This tube is the inner, non-folding part of a drone's arm. It carries a fork with two rotors, and brings their wires and cooling air out from the body.

All distances run from its inner end:
- A split clamp of 34.925 mm bore grips it from 2 to 56 mm. Pins of 4 mm enter at 9 and 49 mm from above and below; the lower ones locate the tube, the upper ones may sit up to 0.2 mm off.
- The fork's socket, for the same diameter, begins at 275 mm and has its floor at 309 mm. Two upright M3 bolts cross it at 282 and 302.5 mm.

At worst the rotors lift with 100 N at 638 mm. The wires need at least 32 mm of clear bore. Rain and spray reach it. Yearly need: 40,000.

Clamp and socket set the outside at 34.925 mm and the length at 309 mm. What is left to choose is material and wall.

I take drawn 6061-T6 tube with a 1.2 mm wall, sawn, drilled and anodised. The bore is then 32.5 mm, enough for the wires. The worst section is at the outer pins, because their holes lie at top and bottom, where bending is greatest. There 100 N x 589 mm = 58.9 N·m acts on about 870 mm³, which gives 68 MPa. The alloy yields at about 275 MPa, so there is room for the stress peak at the holes.

The lower pin holes are 4.1 mm and set the tube's place and roll. The upper ones are 4.5 mm, so that those pins can follow their plate without fighting the lower pair. The fork's bolts pass 3.4 mm holes through both walls.

CAD program (OpenSCAD, mm):

```openscad
// Fixed tube; z runs outward from its inner end, and +x points down. FORK_R, FIXED_FROM and SADDLE_FROM count from the aircraft's middle.

$fn = 96;
eps = 0.3;

M3_CLEAR = 3.4;
FORK_R = 365;
FIXED_D = 34.925;
FIXED_WALL = 1.2;
FIXED_FROM = 55;
SOCKET_FLOOR = -1;
FORK_BOLTS = [-28, -7.5];
SADDLE_FROM = 57;
DOWELS = [7, 47];
DOWEL_D = 4;

FIXED_L = FORK_R + SOCKET_FLOOR - FIXED_FROM;

// A hole drilled towards the axis from the tube's +x (way = 1) or -x (way = -1) side.
module bore(way, z, d, depth) {
    translate([way * FIXED_D / 2, 0, z])
        rotate([0, -way * 90, 0])
            translate([0, 0, -eps])
                cylinder(d = d, h = depth + eps);
}

difference() {
    linear_extrude(FIXED_L)
        difference() {
            circle(d = FIXED_D);
            circle(r = FIXED_D / 2 - FIXED_WALL);
        }

    for (x = FORK_BOLTS)
        bore(1, FORK_R + x - FIXED_FROM, M3_CLEAR, FIXED_D + 1);

    // the lower clamp's dowels set the tube; the upper clamp's have room to follow their plate
    for (along = DOWELS) {
        bore(1, SADDLE_FROM + along - FIXED_FROM, DOWEL_D + 0.1, 3);
        bore(-1, SADDLE_FROM + along - FIXED_FROM, DOWEL_D + 0.5, 3);
    }
}
```
